The holding brake of a motor presses its friction disc against a fixed ring, which is the piece wanted here. Datum: its rubbing face, z toward the disc; x and y from the shaft's axis.

- Disc: rubs between 40 and 54 across with 300 N and up to 3.2 N m. Its boss, 38 across, passes through the ring.
- Three collars, 5 outside, stand on the rubbing face on a 60 circle at 118°, 238° and 358°. An M3 screw goes through each into the brake's body.
- Potted winding ahead, at z -6.
- Socket for the brake's wires: slides in from the rim at x 6.4 until y 28.5. Its neck is 4.4 wide, and its groove takes 2.8 of thickness.
- Housing bore: 70.
- Make 20,000 a year.

A flat ring in this number is blanked and pierced from DC01 strip. It is ground from 3 to the 2.8 mm that the socket's groove takes, and zinc-plated against rust.

The bore of 39.5 mm clears the disc's boss by 0.75 mm all round and still backs the whole rubbing ring. The outside is 68 mm, 1 mm inside the housing.

Taken as a beam of 52 mm between two screws, with 100 N spread over it, the plate sees 100 x 52 / 12 = 433 N mm at a screw hole. That is about 36 MPa, which is low for this steel.

Only 3.2 mm is free ahead of the plate, and an M3 cap head would fill nearly all of it. The holes are therefore countersunk to 6.72 mm. The socket's notch is open to the rim and ends at y 28.5, outside the rubbing ring.

The model, in OpenSCAD:

```openscad
// Fixed plate. Here z = 0 is the face with the countersinks; the rubbing face, the brief's datum, lies at z = 2.8.

$fn = 96;

MOUTH_Y = 33;
BRAKE_SOCKET = [5.6, 4.5, 2.8];
BRAKE_SOCKET_X = 6.4;
BRAKE_SOCKET_FOOT = [6.4, 4.4, 0.5, 1];  // it slides into the fixed plate: width of its flanges and of its neck, thickness of each flange
BRAKE_D = 68;
BRAKE_CIRCLE = 60;
BRAKE_LEAD_ANGLE = 78;
COLLAR_ANGLES = [for (k = [0:2]) BRAKE_LEAD_ANGLE + 40 + 120 * k];
PLATE_T = 2.8;  // ground from 3
PLATE_BORE = 39.5;
M3_CLEAR = 3.4;
M3_SINK = 6.72;  // ISO 10642
eps = 0.01;

module rounded_rectangle(size, r) {
    translate([r, r])
        offset(r = r)
            square([size[0] - 2 * r, size[1] - 2 * r]);
}

// A ring with a notch for the brake's socket.
module plate_outline() {
    difference() {
        circle(d = BRAKE_D, $fn = 192);
        circle(d = PLATE_BORE, $fn = 192);
        translate([BRAKE_SOCKET_X - BRAKE_SOCKET_FOOT[1] / 2, MOUTH_Y - BRAKE_SOCKET[1]])
            rounded_rectangle([BRAKE_SOCKET_FOOT[1], 10], 1.5);
    }
}

// A through hole with a 90 degree countersink at z = 0.
module countersunk_hole() {
    translate([0, 0, -eps]) {
        cylinder(h = PLATE_T + 2 * eps, d = M3_CLEAR);
        cylinder(h = (M3_SINK - M3_CLEAR) / 2 + eps, r1 = M3_SINK / 2 + eps, r2 = M3_CLEAR / 2);
    }
}

difference() {
    linear_extrude(PLATE_T) plate_outline();
    for (angle = COLLAR_ANGLES)
        rotate([0, 0, angle])
            translate([BRAKE_CIRCLE / 2, 0, 0])
                countersunk_hole();
}
```
